Across a robot's foot, this part keeps two side plates 78.3 mm apart and anchors the springs of the foot's arch. From its centre, with x across the foot and y up the part's height, which leans 15° back from vertical, each plate brings M4 screws at y = ±9.5 mm, reaching 10 mm in, and a 3 mm dowel at y = 0, reaching 5 mm in. Two spring legs of 4.8 mm wire pass through from front to back at x = ±29, y = −19.1 mm, each pushing with about 235 N when the arch is pressed up to its stop, and 600 N if it is folded fully down; the floor is 28.7 mm below the centre as the robot stands, and 24.9 mm when the arch is at its stop with the heel down, where the part leans back only 3°. Two are needed a year.

The part ties the plates and takes the springs' push, and both can be done in one flat piece. I cut it by laser from 8 mm 6061-T6, then drill, ream and tap it in a jig. Eight millimetres leaves 2 mm on either side of the M4 threads in its ends.

The body is 78.3 × 28 mm. The height spreads the two screws at each end 19 mm apart, so the plates can't rack, and the dowel between them sets the position. Threads are 11 mm deep, 1 mm more than the screws reach.

The spring legs pass below the body's edge, so two eyes of 4 mm radius hang down only there. Making the whole bar deeper would add weight for nothing. Their 5 mm holes let the wire slide in and leave 1.5 mm of wall, which 600 N shears at 25 MPa. The eyes end about 5 mm above the floor as the robot stands, and 1.6 mm above it with the arch at its stop and the heel down. With a radius of 5.5 mm they would come within 0.2 mm of it there, and touch once the rubber pads under the foot give. Two 16 mm holes lighten the middle, with 6 mm of metal between them and above and below.

The part in build123d (millimetres):

```python
"""Front heel member."""

import math
from build123d import *

PLATE, THICK_PLATE = 6, 8
BOX = 63.5
FLANGE = 1
LOOSE = 0.2
SIDE_PLAY = 0.4
SHIN_IN = BOX / 2  # from the leg's middle to the inner face of the shin's side plates
SHIN_OUT = SHIN_IN + PLATE
FOOT_IN = SHIN_OUT + FLANGE + SIDE_PLAY
TAP_DRILL = {3: 2.5, 4: 3.3, 5: 4.2, 6: 5, 10: 8.5}
TAP_RUN_OUT = 2.5
DOWEL = 3
DOWEL_HOLE = 5
ARCH_AXIS = (63, -52)
MEMBER_TILT = 15
HEEL_MEMBERS = [((5.7, -61.8), 22, 6.5), ((42, -51.3), 28, 9.5)]  # middle, height, screws either side of the middle
ARCH_WIRE = 4.8
ARCH_COIL = 26
ARCH_START = 29
LEG_EYE = 4  # radius; keeps the eyes off the floor with the arch at its stop and the heel down


def polar(radius, angle, about=(0, 0)):
    return about[0] + radius * math.cos(math.radians(angle)), about[1] + radius * math.sin(math.radians(angle))


def pair(x, y):
    return [(-x, y), (x, y)]


def tangents(circles):
    """For each circle (x, y, r), the direction of the normal where the line to the next one leaves it."""
    return [math.degrees(math.atan2(b[1] - a[1], b[0] - a[0]) - math.acos((a[2] - b[2]) / math.dist(a[:2], b[:2])))
            for a, b in zip(circles, circles[1:] + circles[:1])]


def looped(*circles):
    """The face inside a line that runs anticlockwise round circles (x, y, r): r < 0 is a hollow, 0 a sharp corner."""
    normals, edges = tangents(circles), []
    for k, (x, y, r) in enumerate(circles):
        arrive, leave, after = normals[k - 1], normals[k], circles[(k + 1) % len(circles)]
        if r:
            turn = (leave - arrive) % 360 if r > 0 else -((arrive - leave) % 360)
            edges.append(Edge.make_three_point_arc(*[polar(r, arrive + turn * t, (x, y)) for t in (0, 0.5, 1)]))
        edges.append(Edge.make_line(polar(r, leave, (x, y)), polar(after[2], leave, after)))
    return Face(Wire(edges))


def holes(*groups):
    """Through holes along z, as (diameter, places), for subtracting."""
    return [Solid.make_cylinder(d / 2, 200, Plane((x, y, -100))) for d, places in groups for x, y in places]


def bore(d, depth, at, along):
    return Solid.make_cylinder(d / 2, depth, Plane(at, z_dir=along))


def tapped(d, depth, at, along):
    """A blind tapped hole, with the tap drill's run-out."""
    return bore(d, depth, at, along).fuse(bore(TAP_DRILL[d], depth + TAP_RUN_OUT, at, along)).clean()


def cross_member(half, height, thick, apart, thread, depth, cut_outs=(), extra=(), eyes=(), dowelled=False):
    """A strip between two side plates, with two tapped holes in each end. Eyes on its lower edge take the legs of springs."""
    with BuildPart() as member:
        with BuildSketch():
            Rectangle(2 * half, height)
            for eye in eyes:
                add(eye)
            for cut_out in cut_outs:
                add(cut_out, mode=Mode.SUBTRACT)
        extrude(amount=thick / 2, both=True)
        add([tapped(thread, depth, (end * half, y, 0), (-end, 0, 0)) for end in (-1, 1) for y in (-apart, apart)] + holes(*extra), mode=Mode.SUBTRACT)
        if dowelled:
            add([bore(DOWEL, DOWEL_HOLE, (end * half, 0, 0), (-end, 0, 0)) for end in (-1, 1)], mode=Mode.SUBTRACT)
    return member.part


def arch_leg_height(member):
    """Where the arch springs' legs cross a tilted cross member, from its middle."""
    across = polar(1, 90 + MEMBER_TILT)
    return sum((a - m) * c for a, m, c in zip(ARCH_AXIS, member[0], across)) - ARCH_COIL / 2


def leg_eye(left, right, y):
    """Round the holes of spring legs from left to right, and up into their member."""
    return looped((left, y, LEG_EYE), (right, y, LEG_EYE), (right + LEG_EYE, 0, 0), (left - LEG_EYE, 0, 0)) if left < right else looped((left, y, LEG_EYE), (left, y + 6, LEG_EYE))


_, height, apart = HEEL_MEMBERS[1]
legs = pair(ARCH_START, arch_leg_height(HEEL_MEMBERS[1]))

result = cross_member(FOOT_IN, height, THICK_PLATE, apart, 4, 11, extra=[(ARCH_WIRE + LOOSE, legs), (16, pair(11, 0))], eyes=[leg_eye(x, x, y) for x, y in legs], dowelled=True)
```
